A fin shaft on an underwater vehicle is sealed by an O-ring and a backup ring in an open gland. This part closes the gland and lets the ring be changed from outside.

Take the floor of the recess round the gland as datum. The recess is 22.8 mm across. The gland in its middle is 13 mm across and 3.8 mm deep, and the two rings need 3.4 mm of that depth. The gland's mouth is chamfered by 0.3 mm. Three M2 threads lie on a 17 mm circle. The shaft is 10 mm and turns ±35°; it must not touch the part. A fitting on the shaft turns 2.5 mm above the datum, so nothing may stand that high.

The part sits in sea water down to 60 m and bears none of the fin's load. Its stainless screws must bond it to the vehicle's zinc anode. We need 80 a year.

This is a small disc that only has to keep two rings in place, so it is turned and parted from 6061-T6 bar and hard-anodised for the sea. The countersinks are masked and stay bare, so that the screws bond the plate to the anode.

It is 2 mm thick, which leaves 0.5 mm under the turning fitting. Screw heads cannot stand proud in that gap, so the three M2 holes are countersunk. The cones are about 1 mm deep and leave the other half of the thickness under the heads.

A pilot 0.4 mm deep enters the gland. It centres the plate and takes up exactly the depth that the rings don't need: 3.8 − 0.4 = 3.4 mm. It is turned 0.14 mm under the gland's 13 mm, to leave play once both are coated. Past the gland's chamfer only the pilot's last 0.1 mm guides, so its edge may be broken by less than that.

The 10.2 mm bore stands about 0.1 mm clear of the shaft all round. The outside is 22.4 mm, 0.2 mm a side inside its recess.

The part in CadQuery (millimetres):

```python
"""Seal plate. The floor of the recess, which is the datum, lies at z = 73; +z points outward, to the turning fitting."""

import cadquery as cq

CLEARANCE = {2: 2.4, 2.5: 2.9, 3: 3.4, 4: 4.5, 5: 5.5}
CSK_HEAD = 2.24  # ISO 10642 head, in diameters
ANODISE_UM = 40  # hard anodising, which covers all but the countersinks; half of it grows outward
COAT = ANODISE_UM / 2000
PILOT_PLAY = 0.06  # of the pilot in the gland, on the diameter, both anodised
PILOT = PILOT_PLAY + 4 * COAT  # off the pilot's diameter, as turned
GLAND = {3: (2.55, 4), 2: (1.65, 2.65), 1.8: (1.5, 2.4), 1.5: (1.2, 2)}  # O-ring cord: depth and width of its groove, as turned; anodised, they squeeze 16 to 23%
PLATE_SEAT = 73
SHAFT_D = 10
SHAFT_CORD = 1.8
SEAL_LAND_D = 10.2
SHAFT_GLAND_D = SHAFT_D + 2 * GLAND[SHAFT_CORD][0]
PLATE_D = 22.4
PLATE_T = 2
PLATE_PILOT = 0.4
PLATE_PCD = 17
PLATE_TOP = PLATE_SEAT + PLATE_T
PLATE_OUTSIDE = [((SHAFT_GLAND_D - PILOT) / 2, PLATE_SEAT - PLATE_PILOT), ((SHAFT_GLAND_D - PILOT) / 2, PLATE_SEAT), (PLATE_D / 2, PLATE_SEAT), (PLATE_D / 2, PLATE_TOP)]

plate = (
    cq.Workplane("XZ")
    .polyline([*PLATE_OUTSIDE, (SEAL_LAND_D / 2, PLATE_TOP), (SEAL_LAND_D / 2, PLATE_SEAT - PLATE_PILOT)])
    .close()
    .revolve(360, (0, 0, 0), (0, 1, 0))
    .faces(">Z")
    .workplane(origin=(0, 0, PLATE_TOP))
    .polarArray(PLATE_PCD / 2, 0, 360, 3)
    .cskHole(CLEARANCE[2], CSK_HEAD * 2, 90)
)

result = plate
```
